Closes one end of a turning, oil-filled drum and carries its bearing and seals.

- Datum: the drum's axis and its end plane, z = 0, outward positive.
- Drum: 160 mm across, its joint face at z = -6 under a 1 mm gasket. Bore 138 mm; eight M5 threads on a 147 mm circle.
- Bearing 6206, 62 mm outside, from z = -15 to 1. Its outer ring turns with the flange.
- Fixed sleeve, 35 mm across: two lip seals 35 x 52 x 7 run on it. A V-ring, 43 mm across, sits still on it from z = 18 to 24 and needs a turning face to press on.
- Fixed parts: a neck 60 mm across ends at z = -18; a bracket starts at z = 27.
- Oil plug M12 x 1.5, 12 mm long, on a 1.5 mm sealing ring.
- Data plate 24 x 62 mm on two 2 mm pins, 54 mm apart, 4.2 mm deep.
- Load: 2,700 N at the bearing, from belt and gears; 0.5 bar of hot oil.
- Daily wash-down. 600 a year.

Bearing, seals and drum must run on one axis, so spigot, bearing seat and seal bore are turned in one chucking. The material is stainless steel 304, for the wash-down.

The spigot is 137.94 mm, 0.06 mm under the drum's bore. The bearing's outer ring turns with the load standing still, so it would creep in a loose seat; I bore it 61.97 mm. A boss 78 mm across leaves 8 mm of wall round it and ends 3 mm short of the fixed neck.

Outward follow a 52 mm bore for both lip seals and a 2 mm wall. The V-ring presses on that wall inside a 48 mm recess. The hub ends at z = 24, 3 mm clear of the bracket.

The web is 12 mm thick, so the oil plug gets 10.5 mm of thread. The plug sits 56 mm off the axis, between two bolts. The plate's pin holes are blind, 5.5 mm deep, and can't leak.

The part in CadQuery (millimetres):

```python
"""Cable flange."""

from math import cos, radians, sin
import cadquery as cq

DRUM_SEAT_FIT = 0.03
SPIGOT_PLAY = 0.06
M5_CLEAR = 5.5
DRUM_BEARING = (30, 62, 16)
LIP_SEAL = (35, 52, 7)
FACE_SEAL = (35, 43, 6)
SHELL_D = 160
RIM = 5
END_RING_BORE = 138
BOLTS = 8
BOLT_CIRCLE = 147
HUB_D, HUB_L = 85, 24
RECESS_D, HUB_WALL, HUB_HOLE, BEARING_Z = 48, 2, 36, 1
SEAL_Z = HUB_L - FACE_SEAL[2] - HUB_WALL
CABLE_WEB = 12
CABLE_BOSS = 78
PLUG_D = 12
PLUG_R = 56
PLUG_ANGLE = 112.5
PLATE_R = 56
PLATE_ANGLE = 45
RIVET_D, RIVET_PITCH, RIVET_DEPTH = 2, 54, 5.5


def polar(r, angle):
    return r * cos(radians(angle)), r * sin(radians(angle))


def circle_of(d, count):
    return [polar(d / 2, 360 * k / count) for k in range(count)]


def contour(*corners):
    """Half section (radius, z) from corners (diameter, z), listed up the outside and down the bore; a third size chamfers the corner."""
    points, out = [cq.Vector(c[0] / 2, c[1]) for c in corners], []
    for k, (corner, p) in enumerate(zip(corners, points)):
        near = (points[k - 1], points[(k + 1) % len(points)])
        out += [p + (q - p).normalized() * corner[2] for q in near] if len(corner) > 2 else [p]
    return [(p.x, p.y) for p in out]


def make_turned(points):
    return cq.Workplane("XZ").polyline(points).close().revolve(360, (0, 0, 0), (0, 1, 0))


def drilled(d, depth):
    """A blind hole, down from z = 0, that ends in the drill's point."""
    return make_turned([(0, 0), (0, -depth - 0.3 * d), (d / 2, -depth), (d / 2, 0)])


BOLT_HOLES = circle_of(BOLT_CIRCLE, BOLTS)
PLATE_PLACE = cq.Location((0, 0, 0), (0, 0, 1), PLATE_ANGLE) * cq.Location((PLATE_R, 0, 0))
RIVET_HOLES = [(PLATE_PLACE * cq.Location((0, side * RIVET_PITCH / 2, 0))).toTuple()[0] for side in (-1, 1)]


def flange_contour(web, boss_d, boss):
    seat, seal, recess_z = DRUM_BEARING[1] - DRUM_SEAT_FIT, LIP_SEAL[1], HUB_L - FACE_SEAL[2]
    return contour((seat, -boss, 0.5), (boss_d, -boss, 0.5), (boss_d, -web), (END_RING_BORE - SPIGOT_PLAY, -web, 1), (END_RING_BORE - SPIGOT_PLAY, -RIM),
                   (SHELL_D, -RIM, 0.3), (SHELL_D, 0, 1), (HUB_D, 0), (HUB_D, HUB_L, 1), (RECESS_D, HUB_L, 0.5), (RECESS_D, recess_z),
                   (HUB_HOLE, recess_z), (HUB_HOLE, SEAL_Z), (seal, SEAL_Z), (seal, BEARING_Z + 1.5), (seal + 1, BEARING_Z), (seat, BEARING_Z))


CABLE_FLANGE = flange_contour(CABLE_WEB, CABLE_BOSS, DRUM_BEARING[2] - BEARING_Z)

flange = (
    make_turned(CABLE_FLANGE)
    .copyWorkplane(cq.Workplane("XY"))
    .pushPoints(BOLT_HOLES)
    .hole(M5_CLEAR)
    .pushPoints([polar(PLUG_R, PLUG_ANGLE)])  # oil port
    .hole(PLUG_D)
)
for place in RIVET_HOLES:
    flange = flange.cut(drilled(RIVET_D, RIVET_DEPTH).translate(place))

result = flange
```
